A face mill is pulled onto its arbor's shoulder by one central screw, which must give about 35 kN at 90 N m and be worked with a 3/8 inch hexagon key from the cutting end. Taking the shoulder as datum, the screw bears on a floor 29 mm ahead, at the bottom of a 37 mm recess that opens 48.7 mm ahead, and passes through a 14 mm hole into a 1/2-20 UNF thread that is full from 15.9 mm ahead to 10.5 mm behind. Chips and coolant reach the head, which must stay inside the recess; 1,500 screws are needed a year.

For 35 kN on a 1/2-20 thread with a 103 mm² stress area, the tension is 340 N/mm². Hardened 42CrMo4 suits that. The screw is turned from bar, threaded, and its socket broached before hardening.

The shank is 32 mm long, so its tip ends 3 mm behind the shoulder. That gives about 17.9 mm of full thread, 1.4 diameters, and the tip does not reach the end of the thread. The screw's own thread stops 6 mm short of the head.

A 31 mm head spreads the force over about 560 mm², or 62 N/mm², with 3 mm free all round. It is 12.7 mm high and stays 7 mm inside the recess. The socket is 9.6 mm across flats and 7 mm deep, pre-drilled to 7.7 mm for the broach's chips. That leaves 5 mm of steel at the edge of the drilled floor; a 9.5 mm head would leave only 1.8 mm.

CAD program (OpenSCAD, mm):

```openscad
// Arbor screw. Z = 0 is the underside of the head, 29 mm ahead of the arbor's shoulder; +Z points to the cutting end.

$fn = 96;

EDGE = 0.4;  // broken edges
SCREW_D = 12.7;
SCREW_L = 32;
HEAD_D = 31;
HEAD_H = 12.7;
SCREW_CHAMFER = 1;
SOCKET_AF = 9.6;
SOCKET_DEPTH = 7;
SOCKET_DRILL_DEPTH = 7.7;

eps = 0.01;

// Height of a 140 degree point.
function drill_point(d) = d / 2 * tan(20);

shank = SCREW_D / 2;
head = HEAD_D / 2;
socket = SOCKET_AF / 2;
floor = HEAD_H - SOCKET_DRILL_DEPTH;

module blank() {
    rotate_extrude()
        polygon(concat(
            [[0, -SCREW_L],
             [shank - SCREW_CHAMFER, -SCREW_L],
             [shank, -SCREW_L + SCREW_CHAMFER]],
            // fillet under the head
            [for (a = [180 : -7.5 : 90])
                [shank + EDGE + EDGE * cos(a), -EDGE + EDGE * sin(a)]],
            [[head - EDGE, 0],
             [head, EDGE],
             [head, HEAD_H - SCREW_CHAMFER],
             [head - SCREW_CHAMFER, HEAD_H],
             [0, HEAD_H]]
        ));
}

module socket_drill() {
    // half a facet of turn lays the drill's facets along the hexagon's flats
    rotate([0, 0, 180 / $fn])
        rotate_extrude()
            polygon([
                [0, floor - drill_point(SOCKET_AF)],
                [socket, floor],
                [socket, HEAD_H],
                [0, HEAD_H]
            ]);
}

module socket_hexagon() {
    translate([0, 0, HEAD_H - SOCKET_DEPTH])
        cylinder(r = socket / cos(30), h = SOCKET_DEPTH + eps, $fn = 6);
}

difference() {
    blank();
    socket_drill();
    socket_hexagon();
}
```
